Design the blade that earths a 12 kV cable. Blades work in pairs, one on each side of a 30 mm wide hub, and grip a fixed contact 30 mm wide and 8 mm thick.

Distances are from the axis of the 25 mm shaft, which sticks out of the hub. The hub's flat side is 40 mm wide, ends at 70 mm and has M8 bolts at 32 and 56 mm. An M8 tie bolt at 150 mm carries springs that press each blade on the contact with 410 N. The contact begins at 175 mm, and a live bar crosses at 230 mm.

The pair swings 90° and meets the contact edge first, thrown by springs. Until then the tips stand about 1 mm too far in on each side. Laid side by side with their inner faces up, the two lead with opposite edges. A pair must carry 20 kA for 4 s. Damp air; 3600 a year.

Each blade takes half the fault current, 10 kA, and has to slide onto its contact at speed. I use a flat copper bar shape, 40 x 5 mm, laser cut, with ground lead-ins, then tumbled and silvered to keep the contact resistance low in damp air.

Less its bevels the section is 183 mm², so 10,000 / 183 = 55 A/mm², which warms copper by less than 90 K in 4 s. Beside a 9 mm bolt hole it narrows to 138 mm².

The blade starts 18 mm from the axis, 5.5 mm clear of the shaft, and ends at 208 mm. That laps the contact by 33 mm and stays 22 mm short of the live bar.

The inner face is bevelled along both long edges, 2.5 mm deep at 20°. That is more than the 1 mm by which the tips stand in, so the blade rides up. With both edges bevelled, one part serves either side of the pair.

CAD program (CadQuery, mm):

```python
"""Earthing blade. Its inner face, toward -z, is bevelled to run onto the contact."""

from math import radians, tan
import cadquery as cq

BOTH = (-1, 1)
CLEAR = {3: 3.4, 4: 4.5, 5: 5.5, 6: 6.6, 8: 9, 10: 11, 12: 13.5}  # clearance hole by thread
BLADE_W = 40
BLADE_T = 5
BLADE_SPAN = (18, 208)
BLADE_BOLTS = (32, 56)
BLADE_TIE = 150
BLADE_BEVEL, BLADE_LEAD = 2.5, 20  # depth and angle of the lead-in


def earthing_blade_blank():
    root, tip = BLADE_SPAN
    return (
        cq.Workplane("XY", origin=(root, 0, 0))
        .box(tip - root, BLADE_W, BLADE_T, centered=(False, True, False))
        .edges("|Z").edges("<X").fillet(3)
        .edges("|Z").edges(">X").fillet(12)
        .faces(">Z").workplane(origin=(0, 0, 0))
        .pushPoints([(x, 0) for x in (*BLADE_BOLTS, BLADE_TIE)])
        .hole(CLEAR[8])
    )


blank, half, run = earthing_blade_blank(), BLADE_W / 2, BLADE_BEVEL / tan(radians(BLADE_LEAD))

# straight, as it stands on the contact; open, the springs bend its tip 0.9 inward
result = blank
for s in BOTH:
    bevel = (
        cq.Workplane("YZ")
        .polyline([(s * half, 0), (s * half, BLADE_BEVEL), (s * (half - run), 0)])
        .close()
        .extrude(BLADE_SPAN[1])
    )
    result = result.cut(bevel)
```
